- Front end plate of a kicking solenoid: it closes the magnetic circuit and is one of two feet. Datum: the solenoid's axis, 87 mm above the base plate.
- Behind it: a steel tube, 60 mm outside, 110 mm long. The other end plate, tapped M5 at ±27.5 mm both ways, stands at the tube's far end.
- A bobbin's neck, 31 mm across and 10 mm long, passes through. The 24 mm core inside carries up to 1.6 T.
- In front: a bush with a 50 mm flange and four screws on a 20.5 mm radius.
- The rear plate must straddle a 36 mm motor whose axis runs 55 mm below the solenoid's. One outline for both plates is welcome.
- A missed shot pulls each plate forward with 700 N on average, twice that at peak.
- Five a year.

The plate has to carry flux, so it is mild steel, laser-cut from 10 mm plate and then bored, drilled and tapped. Round the 31.2 mm bore the flux crosses 980 mm² of steel, twice the core's 452 mm², so the plate doesn't choke it.

It is 70 mm wide and 122 mm high. The arch, 44 mm wide, is there for the rear plate's motor; sharing the outline costs this plate nothing that it needs. It leaves two legs 13 mm wide, each with an M5 thread in its foot.

A missed shot puts 350 N on each leg. The worst section lies 40 mm up, where a leg is 14.5 mm wide: 350 x 40 / 242 mm³ = 58 MPa, and about 116 at peak, against a yield of 235.

The tie screws' heads sit in bores 6 mm deep. A 120 mm screw then reaches 6 mm into the far plate; on the surface it would not reach the thread. The bush gets four M4 threads.

The part in build123d (millimetres):

```python
"""Front yoke."""

from build123d import *

PITCH = {3: 0.5, 4: 0.7, 5: 0.8, 6: 1.0}  # ISO metric coarse
CLEAR = {3: 3.4, 4: 4.5, 5: 5.5, 6: 6.6}  # ISO 273 medium
FLOOR_GAP, BASE_T = 12, 6
BASE_TOP = FLOOR_GAP + BASE_T
WHEEL_R = 50
KICK_Z = 105
PLATE_W, PLATE_T, ARCH_R, TIE_AT, PLATE_FOOT_X = 70, 10, 22, 27.5, 28.5
TIE_BORE_D, TIE_BORE_L = 10, 6  # counterbores for the tie screws' heads, DIN 974
BOBBIN_NECK = 31
BUSH_SCREW_R = 20.5
DOWN = (Align.CENTER, Align.CENTER, Align.MAX)


def ring(radius, count, start=0):
    return [Rot(0, 0, start + k * 360 / count) * Pos(radius, 0, 0) for k in range(count)]


def corners(x, y):
    return [(-x, -y), (x, -y), (x, y), (-x, y)]


BELOW = Rot(90, 0, 0)
PLATE_FEET = [Pos(x, BASE_TOP - KICK_Z, PLATE_T / 2) * BELOW for x in (-PLATE_FOOT_X, PLATE_FOOT_X)]


def drill(places, d, depth):
    """Holes that go down -Z from each place."""
    with Locations(*places):
        Cylinder(d / 2, depth, align=DOWN, mode=Mode.SUBTRACT)


def tap(places, d, depth):
    """Blind threads, drilled three pitches deeper."""
    drill(places, d, depth)
    drill(places, d - PITCH[d], depth + 3 * PITCH[d])


def make_yoke_plate():
    """The outline that both end plates share; its arch clears the motor under the rear one."""
    half, foot = PLATE_W / 2, BASE_TOP - KICK_Z
    with BuildPart() as part:
        with BuildSketch() as sketch:
            Polygon((-half, foot), (half, foot), (half, half), (-half, half), align=None)
            fillet(sketch.vertices().group_by(Axis.Y)[-1], 6)
            with Locations((0, foot)):
                SlotCenterToCenter(2 * (WHEEL_R - BASE_TOP), 2 * ARCH_R, rotation=90, mode=Mode.SUBTRACT)
            Circle(BOBBIN_NECK / 2 + 0.1, mode=Mode.SUBTRACT)
        extrude(amount=PLATE_T)
        tap(PLATE_FEET, 5, 11)
    return part.part


with BuildPart() as part:
    add(make_yoke_plate())
    ties = [Pos(x, y, PLATE_T) for x, y in corners(TIE_AT, TIE_AT)]
    drill(ties, CLEAR[5], PLATE_T)
    drill(ties, TIE_BORE_D, TIE_BORE_L)
    drill([p * Pos(0, 0, PLATE_T) for p in ring(BUSH_SCREW_R, 4)], 4, PLATE_T)

result = part.part
```
